Once the battery is on its connector, something has to keep it there, and staff must be able to take that off from behind.

The battery sits between two steel ears. Measure astern from the ears' rear face, sideways from the middle, and up from the battery's underside.
- Each ear has an M4 thread at 133 to the side, 12 up.
- The battery is 240 wide, and its tail is at 14 astern.
- Two foam pads, 40 x 20 and 5 thick, go between this part and the tail at 96 to each side. They should be squeezed by 1.5.
- The battery's handle begins 27 up and must stay free.
- The closed door is 28 astern.

The worst load is the robot lying on its back in a van: the battery's 4.7 kg, or 46 N. Indoors; 150 a year.

A bar across the tail, screwed to both ears, does the job. Because the tail stands 14 behind the ears, the bar has to be a low hat. It is laser-cut and bent from 2 mm S235 and powder-coated.

The inner face of the bar is 17.5 behind the ears. That leaves 3.5 to the battery, so a 5 mm pad is squeezed by 1.5 when the feet touch the ears. The squeeze is set by the shape and not by how hard the screws are turned. The outer face at 19.5 stays 8.5 clear of the door.

The legs pass the battery's sides with 1.5 to spare. The bar is 20 wide, as the pads are, and ends 22 up, below the handle.

Each pad takes 23 N, 26.5 from the nearest leg: 23 x 26.5 / 13.3 = 46 MPa, a fifth of the yield. The 4.5 holes take M4 screws from behind.

The model, in CadQuery:

```python
"""Battery clamp. Screwed to the two ears; its pads press the battery onto its connector.

Z runs astern from the ears' rear face, Y sideways from the middle, and X up from the ears' threads, which are 12 above the battery's underside.
The values that end in _X are measured forward from the robot's axle: CLAMP_X to the ears' rear face, BATTERY_X to the battery's middle, CLAMP_BAR_X to the bar's inner face.
"""

import cadquery as cq

THIN_T = 2
BATTERY, BATTERY_X, BATTERY_PLAY = (116, 240, 92), -128, 1.5
CLAMP_X = -172
CLAMP_W = 20
CLAMP_BOLT_Y = 133
PAD_T = 5
PAD_SQUEEZE = 1.5
CLAMP_BAR_X = BATTERY_X - BATTERY[0] / 2 - PAD_T + PAD_SQUEEZE
CLEARANCE = {3: 3.4, 4: 4.5, 5: 5.5, 6: 6.6}


def pair(x, y):
    return [(x, y), (x, -y)]


half, end = THIN_T / 2, CLAMP_BOLT_Y + 6
leg, top = BATTERY[1] / 2 + BATTERY_PLAY + half, CLAMP_X - CLAMP_BAR_X + half
section = [
    (-end, THIN_T),
    (-leg - half, THIN_T),
    (-leg - half, top + half),
    (leg + half, top + half),
    (leg + half, THIN_T),
    (end, THIN_T),
    (end, 0),
    (leg - half, 0),
    (leg - half, top - half),
    (-leg + half, top - half),
    (-leg + half, 0),
    (-end, 0),
]


def at_bend(edge):
    return abs(edge.Center().y) < leg + THIN_T


# The inside radius of the bends is one thickness.
part = (
    cq.Workplane("YZ")
    .polyline(section)
    .close()
    .extrude(CLAMP_W / 2, both=True)
    .edges("|X and (not (<Z or >Z))")
    .filter(at_bend)
    .fillet(THIN_T)
    .edges("|X and (<Z or >Z)")
    .filter(at_bend)
    .fillet(2 * THIN_T)
    .edges("|Z and (<Y or >Y)")
    .fillet(5)
)

result = (
    part.faces("<Z")
    .workplane(origin=(0, 0, 0))
    .pushPoints(pair(0, CLAMP_BOLT_Y))
    .hole(CLEARANCE[4])
)
```
